This ring is the lowest piece of a turbomolecular pump's casing and ties it to the aluminium base. Quantity: 400 a year. Heights are from the base's top face.

- Base spigot: 217.9 mm across. An O-ring sits in it from 5 to 9 mm up and stands out to 219.4 mm before it is squeezed in a 218 mm bore. The ring's end must stay 0.5 mm clear of the base.
- From the base, on a 238 mm circle: eight M8 screws, the first at 22.5°, reaching 12 mm up, and four 10 mm dowels, the first at 45°, reaching 10 mm up.
- Casing tube above: stainless 304, 230 mm outside, 218 mm bore. Its shoulder is at 46 mm, with a spigot 227.9 mm across and 2 mm long below, bevelled 4 mm deep from the bore.

The screws pull with 60 kN in all. If the rotor bursts, the ring passes on 26 kN m. Inside is high vacuum.

The ring has to seal on the base, take its screws and become one with the tube. I turn it from 304, which welds to the tube and stretches before it breaks in a burst.

The foot is 256 mm across, which leaves about 5 mm of metal or more on either side of the M8 threads. Above them the outside tapers to the tube's 230 mm. The threaded holes are 15 mm deep, and the screws engage by 11.5 mm.

At the mouth the bore opens to 220 mm over a height of 3 mm. That is wider than the free O-ring, so the ring slides in without being cut.

At the top a lip 2 mm high centres the tube. Below it a bevel 4 mm deep meets the tube's own, and together they form a groove open to the bore. Welding from there leaves no crevice on the vacuum side. In a burst the weld shears with 26 × 10⁶ / (2π × 111² × 4) = 84 MPa.

CAD program (build123d, mm):

```python
"""Skirt. The casing's three pieces keep stock in the bore and on the end faces until they are welded.

Z = 0 is the finished ring's lower end, 0.5 above the base's top face. Names that end in _Z are heights over the base's underside,
which lies 80 below that face.
"""

from build123d import *

EDGE = 0.3
TAPPED = {3: 7.5, 4: 10, 5: 11, 6: 12, 8: 15, 12: 24}  # depth of blind threads
BASE_R = 128
BASE_H = 80
SKIRT_Z = 113
CONE_Z = 122
TUBE_R = 115
BORE_R = 109
BLEND = 6
SEAM_Z, BEVEL = 126, (4, 2.5)  # depth and width of the bevels that the welds in the casing's bore fill
CASING_Z, MOUTH = BASE_H + 0.5, (1, 3)  # the casing stands on the stator stack, clear of the base; lead-in of its bore
CASING_SCREWS = (119, 8, 22.5)
DOWELS, DOWEL_D, DOWEL_L, DOWEL_DEPTH = (CASING_SCREWS[0], 4, 45), 10, 24, 14  # they share a crash's torque with the screws
NEST = 2


def turned(*corners, foot=0, edge=EDGE):
    """Revolves a half section, given anticlockwise as (radius, height) or (radius, height, fillet); outside corners are chamfered."""
    points = [Vector(c[0], c[1] - foot) for c in corners]
    with BuildPart() as body:
        with BuildSketch(Plane.XZ) as section:
            Polygon(*points, align=None)
            for corner, before, point, after in zip(corners, points[-1:] + points, points, points[1:] + points):
                vertex = section.vertices().sort_by_distance(point)[0]
                come, go = (point - before).normalized(), (after - point).normalized()
                if len(corner) == 3:
                    fillet(vertex, corner[2])
                elif edge and point.X > 0 and come.cross(go).Z > 0.999:
                    chamfer(vertex, edge)
        revolve(axis=Axis.Z)
    return body.part


def tapped_hole(d):
    Hole(d / 2, TAPPED[d])


stock = 0

lip_r, root = TUBE_R - 1, SEAM_Z - NEST
with BuildPart() as skirt:
    add(turned((BORE_R + MOUTH[0] - stock, CASING_Z - stock), (BASE_R, CASING_Z - stock, EDGE), (BASE_R, SKIRT_Z, 3), (TUBE_R, CONE_Z, BLEND),
               (TUBE_R, SEAM_Z), (lip_r, SEAM_Z), (lip_r, root), (BORE_R + BEVEL[0], root), (BORE_R, root - BEVEL[1]),
               (BORE_R - stock, root - BEVEL[1] - 1), (BORE_R - stock, CASING_Z + MOUTH[1]), foot=CASING_Z, edge=0))
    with PolarLocations(*CASING_SCREWS):
        tapped_hole(8)
    with PolarLocations(*DOWELS):
        Hole(DOWEL_D / 2 + 0.1, DOWEL_L - DOWEL_DEPTH + 1)

result = skirt.part
```
